Design the back of a pocket quadcopter, which covers the electronics and caps four arm pivots. Measure from midway between the pivots, z up from the floor, nose toward -y. The lower half's rim is at z 15.8. At (±14.5, ±17) its 2.93 mm hollow posts rise to z 16.6, each taking a 1.4 mm screw with a 2.4 mm head; moulding scatters their 45 mm diagonals by about 0.15 mm. The lower half's tray round each eye has a stop for the open arm; a tongue on the wall behind that stop rises to z 16.4 and must key into this part, which shares the stop's load. Each arm's eye is pressed up against this part at z 15.8 and carries two ridges 0.15 mm high, which must click in the open and folded positions, 118° apart in front and 125° behind. The circuit board's top, at z 16.4, is pushed upward and needs stops; 1.2 mm pegs pass through it at (0, -13.9) and (0, 13.3). Two 0.4 mm leads from each motor run round the post, under this part, and must pass through the wall at the rim to reach the board's top. Lamps at (±6.8, -18.2) must be seen. Propellers sweep 17 mm about (±25, ±25), above z 21.6. A hand may lean on the back with 40 N. Yearly need: 200,000.

An arched ABS shell, 1 mm thick in the main, carries the hand's load to the rim. It is injection moulded in a polished cavity. The core forms the lamp openings and screw holes, so no slides are needed.

Over each pivot stands a solid cheek with its top at z 18.8, 2.8 mm below the blades. The screw's head sits in a 3.2 mm counterbore at z 17.6, which leaves 1 mm of plastic between it and the post. Driven home, the screw clamps the cheek on the post and not on the arm.

The posts enter slots of 3.03 x 3.23 mm that point at the middle of the aircraft. Across, they hold the post with 0.1 mm of play; along the diagonal they forgive unequal shrinkage. Round holes that tight could keep the shells from closing.

Dimples 0.2 mm deep take the ridges at both ends of the swing. Ribs and two hollow pillars with 1.5 mm bores reach down to z 16.4 and stop the board.

The model, in FreeCAD:

```python
"""Upper shell."""

import math

import FreeCAD as App
import Part
from FreeCAD import Vector

FRONT, REAR = -1, 1
ROTOR_X, ROTOR_Y = 25, 25
PIVOT_X, PIVOT_Y = 14.5, 17
ARM_ANGLE = math.degrees(math.atan2(ROTOR_Y - PIVOT_Y, ROTOR_X - PIVOT_X))
FOLD = {FRONT: 118, REAR: 125}
WALL = 1
WALL_SLANT = 0.35  # keeps the wall's thickness where nose and tail slope
DRAFT = 1
SEAM = 15.8  # the shells shut here, rim on rim
NOSE, TAIL = -26.7, 23
HULL_Y = (-23, -17, -9, 0, 9, 16, 20)
HALF_WIDTH = (8.0, 11.5, 11.9, 11.1, 10.1, 8.9, 6.5)
CROWN = (20.5, 22.9, 24.3, 23.9, 22.7, 21.1, 19.4)
CROWN_FULLNESS = (2.0, 2.0, 1.9, 1.9, 2.0, 2.0, 2.0)  # 2 is an ellipse, 6 nearly square
UPPER_CREASE = (44, 44, 41, 30, 22.5, 22, 26)  # degrees round the section from the crown
LOWER_CREASE = (72, 72, 70, 58, 45, 42, 49)
UPPER_SCOOP = (0, 0, 0.12, 0.33, 0.35, 0.25, 0.12)  # depth of the hollow below each crease
LOWER_SCOOP = (0, 0, 0, 0.18, 0.3, 0.22, 0.1)
FLANK_EXTRA = (0.6, 0.1, 0, 0, 0, 0.05, 0.8)  # thicker wall at nose and tail, where the lugs lever on it
HULL_LEAN = 0.018  # draft of the flanks at the seam
EYE_BROW = ((5.3, -23.2), (5.4, -20.3), (6, -18.5), (7, -16.6), (8.1, -13.7))
EYE_CHEEK = (EYE_BROW[-1], (8.6, -16.2), (8.5, -18.2), (8, -20), (6.9, -21.8), EYE_BROW[0])
LUG_ANGLE = 35
LUG_WIDTH, LUG_OUT, LUG_IN = 8.4, 4.3, 11
LUG_SHIFT = 0.2  # toward the closed side
LUG_FOLD_R, LUG_WALL_R = 4, 2.6  # corners on the open and on the closed side
CHEEK_TOP, CHEEK_EDGE_R = 18.8, 2.1
CHEEK_WALL = 1.05
TRAY_FLOOR = 11.8
TRAY_BORE = 6.4
TONGUE_H, TONGUE_START, TONGUE_SKIRT, TONGUE_PLAY = 0.6, 0.2, 0.6, 0.05  # keys the open stop into the cheek
ROOT_WALL = {FRONT: ((12.5, -9.5), (10.9, -22)), REAR: ((10.9, 8), (8, 21))}  # the hull's wall runs on through each lug's root
GATE_ANGLE = {FRONT: 105, REAR: 99}  # how far round the post the leads run before they leave it for the hull
GATE_WIDTH = 1.2
GATE_REACH = 8
GATE_START, GATE_TOP = {FRONT: 3.1, REAR: 4.5}, {FRONT: 17.2, REAR: 17.6}  # in the upper shell
POST_D, POST_TOP = 3, 16.6  # the screw draws the cheek down on the post's end
POST_PLAY = 0.1
DIAGONAL = math.degrees(math.atan2(PIVOT_Y, PIVOT_X)) - LUG_ANGLE  # the line from the middle through a pivot, to its lug
SHRINK_PLAY = 0.1  # each way along that line, for posts and tongues: the shells may shrink unlike and still close
RING_CORD, RING_SQUEEZE = 1, 0.18  # the O-ring under each eye is the pivot's spring
PIP_ANGLE, PIP_H, PIP_CREST, PIP_RAMP = 118, 0.15, 0.5, 30  # two opposite pips on the eye click into the cheek, open and folded
CHEEK_SOLID = 2.7  # the cheek is solid from its end to this far inside the pivot
COUNTERBORE_D, SCREW_SEAT = 3.2, 17.6
CLEARANCE_D = 1.6
LEAD_IN = 0.2
BEAM_WIDTH = 4.2
ARM_EYE_D, EYE_BOTTOM = 6.2, TRAY_FLOOR + RING_CORD - RING_SQUEEZE
GUTTER_D = 4.9
LEAD_D = 0.4
BOARD_Z, BOARD_T = 15.6, 0.8
BOARD_TOP = BOARD_Z + BOARD_T
PEGS = ((0, -13.9), (0, 13.3))
PILLAR_BORE = 1.5
RIB_Y, RIB_X, RIB_T = (-8, 9.6), 7.7, 1


def faired(values, y):
    """The value at y on a fair curve through one value for each hull station."""
    rates = [(b - a) / (q - p) for a, b, p, q in zip(values, values[1:], HULL_Y, HULL_Y[1:])]
    slopes = [rates[0], *((a + b) / 2 for a, b in zip(rates, rates[1:])), rates[-1]]
    if not HULL_Y[0] < y < HULL_Y[-1]:
        k = 0 if y < 0 else -1
        return values[k] + slopes[k] * (y - HULL_Y[k])
    k = max(i for i, station in enumerate(HULL_Y) if station <= y)
    step = HULL_Y[k + 1] - HULL_Y[k]
    t = (y - HULL_Y[k]) / step
    return (1 - t) ** 2 * ((1 + 2 * t) * values[k] + t * step * slopes[k]) + t * t * ((3 - 2 * t) * values[k + 1] - (1 - t) * step * slopes[k + 1])


def spline(points):
    """A smooth edge through evenly timed points."""
    curve = Part.BSplineCurve()
    curve.interpolate(Points=points, Parameters=[float(k) for k in range(len(points))])
    return curve.toShape()


def hull_section(turn, wall):
    """The section of the back; turn runs from 0 at the nose to 180 at the tail."""
    middle, half = (NOSE + TAIL) / 2, (TAIL - NOSE) / 2
    y, closing = middle - (half - wall) * math.cos(math.radians(turn)), math.sin(math.radians(turn))
    slanted = wall * (1 + WALL_SLANT * (1 - closing**2))

    def size(values):
        return (faired([v / math.sqrt(1 - ((at - middle) / half) ** 2) for v, at in zip(values, HULL_Y)], y) - slanted) * closing

    width = size([half_width - extra * wall for half_width, extra in zip(HALF_WIDTH, FLANK_EXTRA)])
    height = size([z - SEAM for z in CROWN])
    n = faired(CROWN_FULLNESS, y)

    def point(angle, scoop=0.0):
        s, c = math.sin(math.radians(angle)), math.cos(math.radians(angle))
        r = (abs(s) ** n + abs(c) ** n) ** (-1 / n)
        return Vector((width - HULL_LEAN * height * r * c - scoop) * r * s, y, SEAM + (height - scoop) * r * c)

    upper, lower = faired(UPPER_CREASE, y), faired(LOWER_CREASE, y)
    edges = [spline([point(upper * k / 3) for k in range(-3, 4)])]
    for start, stop, depths in ((upper, lower, UPPER_SCOOP), (lower, 100, LOWER_SCOOP)):
        depth = max(faired(depths, y), 0)
        for side in (1, -1):
            hollow = [point(side * (start + (stop - start) * k / 6), depth * 6.75 * k / 6 * (1 - k / 6) ** 2) for k in range(7)]
            edges.append(spline(hollow[::side]))
    edges = [edges[k] for k in (4, 2, 0, 1, 3)]
    return Part.Wire([*edges, Part.makeLine(point(100), point(-100))])


def hull(wall=0.0):
    """The back as one solid, reaching a little past the seam; with a wall, the room inside it."""
    return Part.makeLoft([hull_section(3 + 174 * k / 24, wall) for k in range(25)], True, False, False, 8)


def spun(shape, angle):
    """A copy turned about z."""
    return shape.rotated(Vector(0, 0, 0), Vector(0, 0, 1), angle)


def mirrored(shape, normal):
    """A copy mirrored in the plane through the origin; the compound keeps the shape's own placement out of the mirroring."""
    return Part.makeCompound([shape]).mirror(Vector(0, 0, 0), normal)


def on_lugs(front, rear=None):
    """Four copies of a shape drawn about a pivot, x along the lug and y toward its closed side."""
    left = [
        spun(mirrored(front, Vector(0, 1, 0)), -LUG_ANGLE).translated(Vector(PIVOT_X, -PIVOT_Y, 0)),
        spun(rear or front, LUG_ANGLE).translated(Vector(PIVOT_X, PIVOT_Y, 0)),
    ]
    return left + [mirrored(shape, Vector(1, 0, 0)) for shape in left]


def lug_plan(z, wall=0.0, inset=0.0):
    """The lug's outline at z; the inset draws in all its sides."""
    x0, x1 = -LUG_IN - wall + inset, LUG_OUT - wall - inset
    y0, y1 = LUG_SHIFT - LUG_WIDTH / 2 + wall + inset, LUG_SHIFT + LUG_WIDTH / 2 - wall - inset
    fold_r, wall_r = LUG_FOLD_R - wall - inset, LUG_WALL_R - wall - inset
    up = Vector(0, 0, 1)
    return Part.Wire([
        Part.makeLine(Vector(x0, y0, z), Vector(x1 - fold_r, y0, z)),
        Part.makeCircle(fold_r, Vector(x1 - fold_r, y0 + fold_r, z), up, 270, 360),
        Part.makeLine(Vector(x1, y0 + fold_r, z), Vector(x1, y1 - wall_r, z)),
        Part.makeCircle(wall_r, Vector(x1 - wall_r, y1 - wall_r, z), up, 0, 90),
        Part.makeLine(Vector(x1 - wall_r, y1, z), Vector(x0, y1, z)),
        Part.makeLine(Vector(x0, y1, z), Vector(x0, y0, z)),
    ])


def lug(start, stop, edge_r, wall=0.0):
    """A cheek from its open face to its closed one; with a wall, the room inside it."""
    part = Part.makeLoft([lug_plan(start, wall), lug_plan(stop, wall, taper(stop - start) / 2)], True, True)
    closed = [e for e in part.Edges if e.CenterOfMass.z > stop - 0.01]
    return part.makeFillet(edge_r, sorted(closed, key=lambda e: e.CenterOfMass.x)[1:])


def prism(points, start, stop, draft=DRAFT):
    """A prism on a convex counterclockwise polygon that narrows from start to stop."""
    inset = taper(abs(stop - start), draft) / 2
    near = [Vector(x, y, start) for x, y in points]
    far = []
    for before, corner, after in zip(near[-1:] + near[:-1], near, near[1:] + near[:1]):
        u, v = (corner - before).normalize(), (after - corner).normalize()
        far.append(corner + (v - u) * (inset / u.cross(v).z) + Vector(0, 0, stop - start))
    return Part.makeLoft([Part.makePolygon(near + near[:1]), Part.makePolygon(far + far[:1])], True, True)


def block(x0, x1, y0, y1, start, stop, draft=DRAFT):
    """A rectangular prism that narrows from start to stop."""
    return prism([(x0, y0), (x1, y0), (x1, y1), (x0, y1)], start, stop, draft)


def turned(*profile):
    """A solid of revolution about z from (diameter, z) pairs."""
    points = [Vector(d / 2, 0, z) for d, z in profile]
    return Part.Face(Part.makePolygon(points + points[:1])).revolve(Vector(0, 0, 0), Vector(0, 0, 1), 360)


def taper(length, angle=DRAFT):
    """What the draft takes off a diameter over a length."""
    return 2 * length * math.tan(math.radians(angle))


POST_NECK_D = POST_D - taper(SEAM - EYE_BOTTOM, 0.6)
EYE_ROOM_D = TRAY_BORE + taper(SEAM - TRAY_FLOOR)
LEAD_R = POST_D / 2 + LEAD_D * 0.75  # the leads hug the post, one above the other
OPENED = ARM_ANGLE - LUG_ANGLE  # the open arm's angle to its lug
PIVOTS = [(side * PIVOT_X, end * PIVOT_Y) for end in (FRONT, REAR) for side in (1, -1)]


def root_walls(start, stop):
    """All that lies inside the lugs' roots, narrowing from start to stop."""
    left = [*ROOT_WALL[FRONT][::-1], *ROOT_WALL[REAR]]
    return prism([*left, *[(-x, y) for x, y in left[::-1]]], start, stop)


def tongue(play):
    """The pocket in the cheek for the tongue behind the open stop, so that cheek and tray share its load."""
    angle = math.radians(DIAGONAL)
    outward = Vector(SHRINK_PLAY * math.cos(angle), SHRINK_PLAY * math.sin(angle), 0)
    height = TONGUE_H + 2 * play
    corner = Vector(TONGUE_START - play, BEAM_WIDTH / 2 + LEAD_IN - play, SEAM)
    part = Part.makeBox(LUG_OUT, LUG_OUT, height, corner - outward)
    skirt = Part.Face(lug_plan(SEAM, TONGUE_SKIRT - play)).extrude(Vector(0, 0, height))
    eye_room = Part.makeCylinder(EYE_ROOM_D / 2 - play, height, Vector(0, 0, SEAM) - outward)
    return part.common(skirt.translated(outward)).cut(eye_room)


def pips(angle, play=0.0):
    """Two opposite radial ridges on the seam; with play, the dimples that they click into."""
    height, inner, outer = PIP_H + play, GUTTER_D / 2 + 0.05 - 3 * play, ARM_EYE_D / 2 - 0.05 + 3 * play
    ramp = 1 / math.tan(math.radians(PIP_RAMP))
    crest, foot = PIP_CREST / 2 - play * ramp, PIP_CREST / 2 + PIP_H * ramp
    profile = [(-foot, SEAM), (foot, SEAM), (crest, SEAM + height), (-crest, SEAM + height), (-foot, SEAM)]
    pip = Part.Face(Part.makePolygon([Vector(inner, y, z) for y, z in profile])).extrude(Vector(outer - inner, 0, 0))
    return [spun(pip, angle + turn) for turn in (0, 180)]


def gate(end, start, stop, near):
    """The leads' way through the hull's wall, along a tangent to the post."""
    way = block(LEAD_R - GATE_WIDTH / 2, LEAD_R + GATE_WIDTH / 2, near, GATE_REACH, start, stop)
    floor = [e for e in way.Edges if e.CenterOfMass.z > stop - 0.01 and e.BoundBox.XLength < 0.01]
    return spun(way.makeFillet(0.3, floor), GATE_ANGLE[end] + OPENED)


def board_ribs(start, stop):
    """Ribs from both flanks that hold the board's edges."""
    half = (RIB_T + taper(abs(stop - start), 0.55)) / 2
    return [block(*sorted((side * RIB_X, side * 12)), y - half, y + half, start, stop, 0.55) for y in RIB_Y for side in (1, -1)]


def upper_skin():
    """The outside of the upper shell, reaching a little past the seam."""
    skin = hull().multiFuse(on_lugs(lug(SEAM - 0.5, CHEEK_TOP, CHEEK_EDGE_R))).removeSplitter()
    # counterbores
    mouth = COUNTERBORE_D + taper(CHEEK_TOP - SCREW_SEAT)
    counterbore = turned((0, SCREW_SEAT), (COUNTERBORE_D, SCREW_SEAT), (mouth, CHEEK_TOP - LEAD_IN / 2), (mouth + 3 * LEAD_IN, CHEEK_TOP + LEAD_IN), (0, CHEEK_TOP + LEAD_IN))
    return skin.cut([counterbore.translated(Vector(x, y, 0)) for x, y in PIVOTS])


def eye_opening():
    edges = []
    for points in (EYE_BROW, EYE_CHEEK):
        curve = Part.BSplineCurve()
        curve.interpolate([Vector(x, y, 0) for x, y in points])
        edges.append(curve.toShape())
    # round the almond's corners on a short prism and take its base
    almond = Part.Face(Part.Wire(edges)).extrude(Vector(0, 0, 1))
    almond = almond.makeFillet(0.35, [e for e in almond.Edges if abs(e.CenterOfMass.z - 0.5) < 0.01])
    base = min(almond.Faces, key=lambda f: f.CenterOfMass.z)
    sections = []
    for z, spread in ((SEAM + 1, 1.06), (max(CROWN), 0.97)):
        sections.append(base.OuterWire.scaled(spread, base.CenterOfMass).translated(Vector(0, 0, z)))
    return Part.makeLoft(sections, True)


def slot(width, z):
    """The outline of a slot along x that gives the post its play."""
    r, up = width / 2, Vector(0, 0, 1)
    return Part.Wire([
        Part.makeLine(Vector(-SHRINK_PLAY, -r, z), Vector(SHRINK_PLAY, -r, z)),
        Part.makeCircle(r, Vector(SHRINK_PLAY, 0, z), up, -90, 90),
        Part.makeLine(Vector(SHRINK_PLAY, r, z), Vector(-SHRINK_PLAY, r, z)),
        Part.makeCircle(r, Vector(-SHRINK_PLAY, 0, z), up, 90, 270),
    ])


def post_socket():
    """A slot along the diagonal with the screw's hole over it. The four centre the shells, and hold their posts across, as the stops load them."""
    width = POST_NECK_D + POST_PLAY
    neck = slot(width, SEAM + LEAD_IN)
    socket = Part.makeLoft([slot(width + 4 * LEAD_IN, SEAM - LEAD_IN), neck], True, True)
    bore = Part.Face(neck).extrude(Vector(0, 0, POST_TOP - SEAM - LEAD_IN))
    hole = Part.makeCylinder(CLEARANCE_D / 2, SCREW_SEAT + 0.3 - POST_TOP, Vector(0, 0, POST_TOP))
    return spun(socket.multiFuse([bore, hole]).removeSplitter(), DIAGONAL)


def upper_room():
    """All that the core takes out of the upper shell."""
    high = max(CROWN) + 1
    hollow = lug(SEAM - 0.6, CHEEK_TOP - CHEEK_WALL, CHEEK_EDGE_R - CHEEK_WALL, CHEEK_WALL)
    hollow = hollow.cut(Part.makeBox(20, 20, 20, Vector(-CHEEK_SOLID, -10, SEAM - 10)))
    hollows = on_lugs(hollow)
    room = hollows[0].multiFuse(hollows[1:])
    # the track of the eye's pips
    track = turned((0, SEAM - 1), (EYE_ROOM_D + 0.5, SEAM - 1), (EYE_ROOM_D + 0.5 + taper(4), SEAM + 3), (0, SEAM + 3))
    room = room.cut([track.translated(Vector(x, y, 0)) for x, y in PIVOTS])
    room = room.cut(root_walls(CHEEK_TOP, SEAM - 1))
    eye = eye_opening()
    dimples = {end: Part.makeCompound([pip for fold in (0, FOLD[end]) for pip in pips(OPENED + PIP_ANGLE - fold, 0.05)]) for end in FOLD}
    room = room.multiFuse([
        hull(WALL),
        eye,
        mirrored(eye, Vector(1, 0, 0)),
        *on_lugs(*[gate(end, SEAM - 0.6, GATE_TOP[end], GATE_START[end]) for end in (FRONT, REAR)]),
        *on_lugs(tongue(TONGUE_PLAY)),
        *on_lugs(dimples[FRONT], dimples[REAR]),
        *on_lugs(post_socket()),
    ])
    # hollow pillars that keep the board on its pegs
    foot, lean = PILLAR_BORE + 2 * WALL, taper(high - BOARD_TOP, 0.6)
    pillar = turned((PILLAR_BORE - lean, high), (PILLAR_BORE, BOARD_TOP), (foot, BOARD_TOP), (foot + lean, high))
    room = room.cut([pillar.translated(Vector(x, y, 0)) for x, y in PEGS])
    return room.cut(board_ribs(high - 3, BOARD_TOP))


shell = upper_skin().common(Part.makeBox(60, 60, 20, Vector(-30, -30, SEAM)))
shell = shell.cut(upper_room())

result = shell.removeSplitter()
Part.show(result)
```
